- A drone's wing is removed after every flight day. Each front bolt passes through this part, which must let the bolt be tightened without crushing the wing.
- Datum: the top face of the threaded post on the pod, z = 0. That face is 9 mm across, with an M5 thread.
- Bolt: M5 × 35 with a 9.5 mm button head, tightened to 2 N m. The head seats at z = 26.
- Wing: a printed plastic block round the bolt, with an 8.2 mm bore. It is bonded to the part, and its underside needs a rest at z = 2.
- The opening in the wing's lower skin is 10.8 mm.
- Lift adds at most 130 N for each bolt.
- Outdoors, wet at times. 200 a year.

At 2 N m an M5 bolt pulls about 2 / (0.2 × 0.005) = 2,000 N, far more than the 130 N of lift. Plastic would creep under that, so the clamp force needs a metal path from head to post.

I turn a sleeve 26 mm long from 6061-T6, which stands up to the wet. The bore is 5.5 mm, and the body is 8 mm to suit the block with a glue line. The thinnest ring is at the top, where the outside tapers to 7.4 mm. It has 19 mm², so it sees about 104 MPa, well under the alloy's yield of some 275.

At the bottom a foot 10 mm across and 2 mm high gives the block its rest, and still passes the opening in the skin. The taper at the top, 0.3 mm over 1.2 mm, leads the sleeve into the block without scraping off the glue.

CAD program (build123d, mm):

```python
"""Bolt bush. Stands on the pod's hardpoint, so that the wing bolt tightens on metal."""

from build123d import *

CLEAR = {2: 2.4, 2.2: 2.5, 2.5: 2.9, 3: 3.4, 4: 4.5, 5: 5.5}
SEAT_Z = 220
BOLT_Z = 246
BOLT_BOSS_R, BOLT_BUSH_R, BOLT_BUSH_FOOT, BOLT_GRIP = 5, 4, 2, BOLT_Z - SEAT_Z
BOLT_LEAD_IN = 0.3
BOLT_TAPER = 1.2
BOLT_BUSH_OUT = [(BOLT_BOSS_R, 0), (BOLT_BOSS_R, BOLT_BUSH_FOOT), (BOLT_BUSH_R, BOLT_BUSH_FOOT), (BOLT_BUSH_R, BOLT_GRIP - BOLT_TAPER), (BOLT_BUSH_R - BOLT_LEAD_IN, BOLT_GRIP)]
BOLT_BUSH_IN = [(CLEAR[5] / 2, 0), (CLEAR[5] / 2, BOLT_GRIP)]


def turned(outside, inside=()):
    with BuildSketch(Plane.XZ) as half:
        Polygon(*outside, *inside[::-1], align=None)
    revolve(half.sketch, Axis.Z)


with BuildPart() as bush:
    turned(BOLT_BUSH_OUT, BOLT_BUSH_IN)

result = bush.part
```
